A motor drives our centrifuge's rotor through a closed chamber floor, by magnets. This bracket hangs the motor under that floor and sets the magnets' air gap.

Zero is the floor plate's underside on the motor's axis. M4 threads for the bracket are at (±54.5, ±22.6), behind the plate. Other screw heads, 8 mm across, sit at (±22.6, ±54.5).

The motor weighs 1.4 kg. Its face has four M4 threads on the diagonals at 32 mm radius, and its shaft stands out 25 mm. A 76 mm magnet disc sits flush with the shaft's tip and must run 1.5 mm below the plate. The disc's boss, 16 mm across at its end, reaches 24 mm down. Its set screw, 15.5 mm down, is tightened from the side.

An M5 speed sensor points at the axis from x = 42, 13 mm down. The magnets pull the motor upward with about 21 N, still to be tested. The air there is warm and dry. Make 800 a year.

The air gap decides the main size. A 25 mm shaft plus 1.5 mm of air puts the motor's face 26.5 mm below the plate, so that is the bracket's depth. With the disc flush on the shaft, nobody has to set the gap.

I fold it as a hat from 1.5 mm galvanised steel: a floor for the motor, two walls and two flanges. Laser-cut holes and four bends suit this volume without tooling.

The walls are 81 mm apart inside, which leaves 2.5 mm on each side of the 76 mm disc. The floor's top is 25 mm down, 1 mm clear of the disc's boss. Front and rear stay open, so a key reaches the set screw once the shaft is turned.

The hat is 66 mm wide. Its flanges cover the four threads at y = ±22.6 and stay clear of the screw heads at ±54.5. One wall has a 6.4 mm hole for a clinch nut, which holds the speed sensor.

The part in CadQuery (millimetres):

```python
"""Motor bracket. Here z = 0 is the bench under the centrifuge; the floor plate's underside is at z = 110 (CLOSURE_Z)."""

import math
import cadquery as cq

CLEAR = {3: 3.4, 4: 4.5, 5: 5.5, 6: 6.6}  # clearance holes
CLINCH = {3: 4.2, 4: 5.4, 5: 6.4}  # holes for clinch nuts and standoffs
SHEET = 1.5
STRONG_T = 2
WELL_Z = 112
RING_R = 66
AIR_GAP = 1.5
MOTOR_SHAFT = 25
HAT_X = 42
CLOSURE_Z = WELL_Z - STRONG_T
MOTOR_Z = CLOSURE_Z - AIR_GAP - MOTOR_SHAFT  # the motor's disc is set flush with the shaft's tip

x, top, low = HAT_X - SHEET / 2, CLOSURE_Z - SHEET / 2, MOTOR_Z + SHEET / 2
end, inner = RING_R - 3, HAT_X - SHEET

hat = (
    cq.Workplane("XZ")
    .polyline([
        (-end, CLOSURE_Z), (-inner, CLOSURE_Z), (-inner, MOTOR_Z + SHEET),
        (inner, MOTOR_Z + SHEET), (inner, CLOSURE_Z), (end, CLOSURE_Z),
        (end, CLOSURE_Z - SHEET), (HAT_X, CLOSURE_Z - SHEET), (HAT_X, MOTOR_Z),
        (-HAT_X, MOTOR_Z), (-HAT_X, CLOSURE_Z - SHEET), (-end, CLOSURE_Z - SHEET),
    ])
    .close()
    .extrude(33, both=True)
)

# the bends, inside and outside
hat = (
    hat.edges("|Y")
    .filter(lambda e: abs(e.Center().x) < x + SHEET and low < e.Center().z < top)
    .fillet(SHEET)
)
hat = (
    hat.edges("|Y")
    .filter(lambda e: abs(e.Center().x) < x + SHEET and not low < e.Center().z < top)
    .fillet(2 * SHEET)
)

# shaft hole, motor screws and hat screws
screw_r, screw_angle = RING_R - 7, math.radians(22.5)
holes = (
    cq.Workplane("XY")
    .circle(20 / 2)
    .polarArray(32, 45, 360, 4)
    .circle(CLEAR[4] / 2)
    .rarray(2 * screw_r * math.cos(screw_angle), 2 * screw_r * math.sin(screw_angle), 2, 2)
    .circle(CLEAR[4] / 2)
    .extrude(CLOSURE_Z + 5)
)

# sensor hole, in one wall only
sensor = cq.Workplane("YZ", origin=(HAT_X, 0, 97)).circle(CLINCH[5] / 2).extrude(5, both=True)

result = hat.cut(holes).cut(sensor)
```
